A cover is needed for the turning joint of grass shears; it also holds the sprung ball that clicks the head into its positions, but takes no cutting load. From the swivel axis at the joint's rear plane, it fits over an upright steel heel 1.9 mm thick and 23.4 mm wide, which bends forward into a blade whose top is 13.1 mm below the axis; a 10.2 mm sleeve passes through on the axis and holds the cover on with an 11.6 mm rim, 7 mm ahead. The 4.5 mm ball sits 9.5 mm from the axis, to the right and 22.5° below level, and its spring, 4.5 mm across, ends 9 mm ahead of the plane and pushes with 26 N, or 40 N while the ball rides from one position to the next; behind is an octagonal flange 27 mm across flats, whose 3.2 mm stop peg, 9.5 mm from the axis, reaches 1.5 mm ahead of the plane and sweeps the space above the heel, and 100,000 covers a year face rain, sun and soil.

With no cutting load to carry, the block can be plastic. Acetal in a UV-stabilised grade suits it, because the ball slides in its pocket and the block turns close to the flange.

Above, the outline follows the 27 mm octagon behind it, with rounded corners; below, its sides run straight down to the blade. The block is 10 mm long on the axis, and its rear rim is drawn 0.1 mm clear of the flange. The spring pushes outside the sleeve's rim and tips the block within its 0.1 mm of play, so the far side of the rear rim can rub the flange with a few newtons, which acetal bears.

It is cored from behind, where the hollow is hidden, with side walls of 1.6 mm. Inside stand two bosses. One has a 10.4 mm bore for the sleeve, widened in front for its rim. The other is the ball's pocket, 4.9 mm wide at the mouth and ending 9 mm ahead of the plane, with about 1.2 mm of wall left to carry the spring.

A notch underneath clears the blade's bend. The hollow draws to the rear, the outside and the rim's recess to the front, so a two-plate mould is enough.

The part in build123d (millimetres):

```python
"""Swivel block. A cover over the heel, cored from behind, with a boss for the sleeve and a pocket for the detent."""

from math import cos, radians, sin, tan
from build123d import *

def turned(u, v, angle, about=(0, 0)):
    """The point (u, v) of axes that are turned by angle and start at about."""
    c, s = cos(radians(angle)), sin(radians(angle))
    return about[0] + u * c - v * s, about[1] + u * s + v * c


BLADE = 1.9
PLAY = 0.2
DRAFT = 1
OCTAGON = 27
HALF, FLAT = OCTAGON / 2, OCTAGON / 2 * tan(radians(22.5))
SLEEVE_HEAD = 11.6
SLEEVE_D = 10.2
SLEEVE_GRIP = 7
DETENT_R = 9.5
BALL_AT = 202.5
BALL = 4.5
BALL_POCKET = 9
BLOCK_LENGTH, BLOCK_SLOPE, BLOCK_CHAMFER, BLOCK_WALL, BLOCK_BLEND = 10, 4, 2.2, 1.6, 3
FIXED_Z = -15  # underside of the fixed blade
SOLE_Z = FIXED_Z + BLADE
HEEL_TOP = 7.6
HEEL_BEND = 2.9
HEEL_ROOT = HEEL_BEND + BLADE


def bend_room():
    """The notch under the block through which the fixed blade bends up."""
    with BuildPart() as room:
        with BuildSketch(Plane.XY.offset(SOLE_Z + 2.5)):
            Trapezoid(2 * (HALF - BLOCK_WALL) + 0.5, HEEL_ROOT, 87, rotation=180, align=(Align.CENTER, Align.MIN))
        extrude(amount=-OCTAGON)
    return room.part


front = Plane((0, -BLOCK_LENGTH, 0), z_dir=(0, *turned(-1, 0, -BLOCK_SLOPE)))
right = [(HALF - 1.1, SOLE_Z), (HALF, SOLE_Z + 1.1), (HALF, FLAT), (FLAT, HALF)]
back = Plane.XZ.offset(PLAY / 2)
with BuildSketch(back) as shape:
    Polygon(*right, *((-x, z) for x, z in right[::-1]), align=None)
    fillet([v for v in shape.vertices() if v.Y > 0], BLOCK_BLEND)
with BuildPart() as core:
    extrude(offset(shape.sketch, -BLOCK_WALL, kind=Kind.INTERSECTION, mode=Mode.PRIVATE), 2 * BLOCK_LENGTH, taper=DRAFT / 2)
    split(bisect_by=front.offset(-2.6), keep=Keep.BOTTOM)
    with BuildSketch(Plane.XZ.offset(BLADE + PLAY / 2)):
        Circle(HEEL_TOP - 0.3)
        with Locations(turned(DETENT_R + 1, 0, BALL_AT)):
            SlotCenterToCenter(5, BALL + 2.6, rotation=BALL_AT)
    extrude(amount=BLOCK_LENGTH, taper=-DRAFT, mode=Mode.SUBTRACT)
with BuildPart() as block:
    extrude(shape.sketch, 2 * BLOCK_LENGTH, taper=DRAFT / 2)
    split(bisect_by=front, keep=Keep.BOTTOM)
    chamfer([e for e in block.faces().sort_by(Axis.Y)[0].edges() if e.center().Z > SOLE_Z + 2], BLOCK_CHAMFER)
    with BuildSketch(back):  # lips beside the blade's bend
        with Locations([(side * (HALF - BLOCK_WALL / 2), SOLE_Z + 0.5) for side in (1, -1)]):
            Rectangle(BLOCK_WALL, 2.4)
    extrude(amount=BLADE)
    add(core.part, mode=Mode.SUBTRACT)
    add(bend_room(), mode=Mode.SUBTRACT)
    add(Solid.make_cylinder((SLEEVE_D + PLAY) / 2, OCTAGON, Plane.XZ), mode=Mode.SUBTRACT)
    add(Solid.make_cone(SLEEVE_HEAD / 2 + 0.2, SLEEVE_HEAD / 2 + 0.4, BLOCK_LENGTH, Plane.XZ.offset(SLEEVE_GRIP)), mode=Mode.SUBTRACT)
    x, z = turned(DETENT_R, 0, BALL_AT)
    add(Solid.make_cone(BALL / 2 + 0.2, BALL / 2 + 0.1, BALL_POCKET, Plane.XZ.shift_origin((x, 0, z))), mode=Mode.SUBTRACT)

result = block.part
```
